This plate ties four arms to four legs in a spraying drone and closes its electronics hull from below. Datum: plate centre, nose toward -y, mm.

- On top: four arm clamps, centred 116.9 out on the diagonals, with M4 bolts ±17 along and ±25 across the arm. At full thrust each pulls outward in the plate's plane with 1.6 kN.
- Below: four leg sockets, M4 screws on 24 squares about (±100.4, ±65).
- M3 screws: board posts 53.7 out on both axes; heat sink (±33, -103 ±21.4). 2.9 mm thread-forming screws: hull (±49, ±148).
- Passing through: 7.6 columns (±22, ±148); a 50 x 40 module at (0, -103); grommets for 25 holes (±105, -20); an M32 vent (0, 103).
- Hull cavity, an octagon from the centre: sides 135.8, nose 156.8, tail 167.8, corners 156.8. A foam seal below reaches 133.2, 143.2, 143.2 and 152.2.
- Spray chemicals; 300 a year.

The part is a flat sheet with many accurately placed holes, so I laser-cut it from 2 mm 6061-T6 and anodise it against the chemicals.

The arm clamps bring the main load. Each pulls with 1.6 kN through four M4 bolts, so 400 N bears on 4 x 2 mm of sheet: 50 MPa, against a yield of about 276.

The outline is an octagon 1.3 mm inside the hull's cavity all round. It still covers the foam seal by at least 1.3 mm, so the seal has a flat face everywhere.

M4 holes are 4.5 mm and M3 holes 3.4 mm, as are those for the hull's 2.9 mm screws. Each leg socket shares two of its four holes with an arm clamp's bolts, so arm and leg are tied directly through the sheet. The module's window is 54 x 44 mm, 2 mm clear on each side, and lets it sit straight on its heat sink. The columns pass through 8.5 mm holes.

The model, in FreeCAD:

```python
"""Lower plate."""

from math import sqrt

import FreeCAD as App
import Part
from FreeCAD import Vector

ARM_BEARINGS = (-45, 45, 135, 225)  # arms 1 to 4; 1 and 3 turn clockwise, seen from above
CLEAR = {3: 3.4, 4: 4.5, 5: 5.5}  # clearance holes
PLATE_T = 2
SEAT_BOLT_Y = 25
BREATHER_Y = 103
BREATHER_D = 32
GROMMETS, GROMMET_HOLE = [(105, -20), (-105, -20)], 25
BOARD_HOLES = 76
SINK_Y = -103
SINK_SCREWS = [(x, y) for x in (-33, 33) for y in (-21.4, 21.4)]
SINK_WINDOW = (54, 44)
SHELL_PLAN = (140, 161, 172, 161)  # half width, nose, tail, across the corners, at the arms' height
COLUMNS = [(x, y) for x in (-22, 22) for y in (-148, 148)]
POSTS = [(x, y) for x in (-49, 49) for y in (-148, 148)]
LEG_Y = 65
LEG_SCREW_PITCH = 24
LEG_SCREW_X = LEG_Y + SEAT_BOLT_Y * sqrt(2)  # two of each socket's four screws are seat bolts
SEAT_R = (LEG_SCREW_X + LEG_Y) / sqrt(2)
SEAT_BOLT_X = LEG_SCREW_PITCH / sqrt(2)
BOTH = (1, -1)


def round_corners(solid, radius):
    """Round the upright edges of a prism."""
    upright = [e for e in solid.Edges if e.BoundBox.ZLength > PLATE_T / 2]
    return solid.makeFillet(radius, upright)


def octagon(plan, inset=0):
    """The body's eight-sided plan, drawn in by inset."""
    side, nose, tail, corner = (size - inset for size in plan)
    reach = corner * sqrt(2)
    half = [(reach - nose, -nose), (side, side - reach), (side, reach - side), (reach - tail, tail)]
    points = [Vector(x, y, 0) for x, y in half + [(-x, y) for x, y in half[::-1]]]
    return Part.Face(Part.makePolygon(points + points[:1]))


ARMS = [App.Rotation(Vector(0, 0, 1), bearing) for bearing in ARM_BEARINGS]
SEAT_HOLES = [(x, y) for x in (-SEAT_BOLT_X, SEAT_BOLT_X) for y in (-SEAT_BOLT_Y, SEAT_BOLT_Y)]
SEAT_BOLTS = [tuple(arm.multVec(Vector(SEAT_R + x, y, 0)))[:2] for arm in ARMS for x, y in SEAT_HOLES]
SOCKET_SCREWS = [(sx * (LEG_SCREW_X + k * LEG_SCREW_PITCH / 2), sy * (LEG_Y - k * LEG_SCREW_PITCH / 2)) for sx in BOTH for sy in BOTH for k in BOTH]
BOARD_POSTS = [(BOARD_HOLES / sqrt(2) * x, BOARD_HOLES / sqrt(2) * y) for x, y in ((1, 0), (0, 1), (-1, 0), (0, -1))]
SINK_HOLES = [(x, SINK_Y + y) for x, y in SINK_SCREWS]
LOWER_PLATE_INSET = 5.5

plate = round_corners(octagon(SHELL_PLAN, LOWER_PLATE_INSET).extrude(Vector(0, 0, PLATE_T)), 6)

cuts = []
for points, d in (
    (SEAT_BOLTS + SOCKET_SCREWS, CLEAR[4]),
    (POSTS + BOARD_POSTS + SINK_HOLES, CLEAR[3]),
    (COLUMNS, 8.5),
    (GROMMETS, GROMMET_HOLE),
    ([(0, BREATHER_Y)], BREATHER_D + 0.5),
):
    for x, y in points:
        cuts.append(Part.makeCylinder(d / 2, PLATE_T, Vector(x, y, 0)))

width, height = SINK_WINDOW
window = Part.makeBox(width, height, PLATE_T, Vector(-width / 2, SINK_Y - height / 2, 0))
cuts.append(round_corners(window, 4))

result = plate.cut(cuts)
Part.show(result)
```
